A probe's CF40 flange bolts to the moving top plate of a vacuum manipulator. The knife edge sits on an insert that is welded to the bellows and can't come off. The top plate is lowered over it. While the free bellows holds the insert 10 mm above its final height, two of these parts close round it, then go down with it into the plate's bore and form the bolt ring.

Heights are from the plate's top face. The insert is 48.25 mm across, with a 42 mm groove from -8.25 to +6.5 mm. The plate has a 51 mm bore, 19 mm deep, and six M4 threads on 58.7 mm, midway between the probe's screws. The probe's flange is 70 mm, with six M6 screws on 58.7 mm, and the port's face lies at 12.7 mm. The copper gasket needs a 48.3 mm wall.

The probe pulls with 44 N, 200 mm beyond that face, in any attitude; air adds 140 N toward the plate. The parts must come off for service. Bakes reach 200 °C. We need 200 a year.

Each half grips the insert with a tongue. It reaches in to 42.5 mm, and its top at 6.5 mm bears under the insert's collar. Above it, the 48.3 mm bore centres the collar and walls in the gasket.

The M6 screws pull up at a radius of 29.4 mm, but the insert presses on the tongue at about 22.7 mm. That would roll a loose half and spread the pair. So the tongue runs down as a pilot, 50.99 mm across and 8 mm long, held by the plate's bore. Each split face is cut back 0.4 mm, so the halves can't meet before they seat.

Three M4 screws hold each half to the plate, against 44 N x 0.213 m = 9.4 N m from the probe. Their 4 mm heads sink 5 mm, below the probe's flange. A groove 0.8 mm deep lets helium reach the gasket for leak tests.

The part sees no vacuum and isn't welded, so plain 304 will do. It is milled from flat bar, with all seats finished in one set-up.

The part in build123d (millimetres):

```python
"""Flange half. Half of the bolt ring; its tongue holds the insert both ways, and its pilot in the top plate keeps it from spreading or rolling under the bolts."""

from math import cos, radians, sin
from build123d import *

EDGE = 0.5
GROUND = 0.01  # play of the pilot in the plate's bore
CLEARANCE = {3: 3.4, 4: 4.5, 5: 5.5, 6: 6.6, 8: 9.0}
TOP_OPENING = 51
FLANGE_D = 70
FLANGE_T = 12.7
FLANGE_RECESS = 48.3
FLANGE_BOLT_CIRCLE = 58.7
SPLIT_GAP = 0.8
FLANGE_TAPS, FLANGE_SCREWS = (15, 75, 135), (45, 105, 165)  # degrees from the split
FLANGE_SINK_D, FLANGE_SINK = 8, 5
FLANGE_GROOVE_W, FLANGE_GROOVE_DEPTH = 1.5, 0.8  # leak-check groove through the middle screw of each half
TONGUE_D = 42.5
TONGUE_TOP = 6.5
PILOT_D = TOP_OPENING - GROUND
PILOT_L = 8


def on_circle(d, angles, z=0, y=0):
    """Places at these angles on a circle of diameter d about (0, y)."""
    return [(d / 2 * cos(radians(a)), y + d / 2 * sin(radians(a)), z) for a in angles]


UP = (0, 0, 1)
DOWN = (0, 0, -1)
BACK = (0, 1, 0)
ON_BASE, HANGING = (Align.CENTER, Align.CENTER, Align.MIN), (Align.CENTER, Align.CENTER, Align.MAX)


def profile(*points):
    """A closed outline in the XZ plane; for a turned piece the points are (radius, z)."""
    with BuildSketch(Plane.XZ, mode=Mode.PRIVATE) as outline:
        with BuildLine():
            Polyline(*points, close=True)
        make_face()
    return outline.sketch


def ring(outer, bore, z0, z1, mode=Mode.ADD):
    revolve(profile((bore / 2, z0), (outer / 2, z0), (outer / 2, z1), (bore / 2, z1)), Axis.Z, mode=mode)


def drill(places, way, d, depth):
    with Locations(*[Plane(p, z_dir=way) for p in places]):
        Cylinder(d / 2, depth, align=ON_BASE, mode=Mode.SUBTRACT)


def rims(part, d):
    """The circular edges of that diameter."""
    return part.edges().filter_by(GeomType.CIRCLE).filter_by(lambda edge: abs(2 * edge.radius - d) < 1e-3).sort_by(Axis.Z)


with BuildPart() as half:
    ring(FLANGE_D, FLANGE_RECESS, 0, FLANGE_T)
    chamfer(rims(half, FLANGE_D), EDGE)
    ring(PILOT_D, TONGUE_D, -PILOT_L, TONGUE_TOP)
    chamfer(rims(half, PILOT_D)[0], EDGE)
    split(bisect_by=Plane((0, SPLIT_GAP / 2, 0), z_dir=BACK))
    drill(on_circle(FLANGE_BOLT_CIRCLE, FLANGE_TAPS), UP, 6, FLANGE_T)  # M6 through
    screws = on_circle(FLANGE_BOLT_CIRCLE, FLANGE_SCREWS, FLANGE_T)
    drill(screws, DOWN, CLEARANCE[4], FLANGE_T)
    drill(screws, DOWN, FLANGE_SINK_D, FLANGE_SINK)
    with Locations(Location(screws[1], (0, 0, FLANGE_SCREWS[1]))):
        Box(FLANGE_D - FLANGE_RECESS, FLANGE_GROOVE_W, FLANGE_GROOVE_DEPTH, align=HANGING, mode=Mode.SUBTRACT)

result = half.part
```
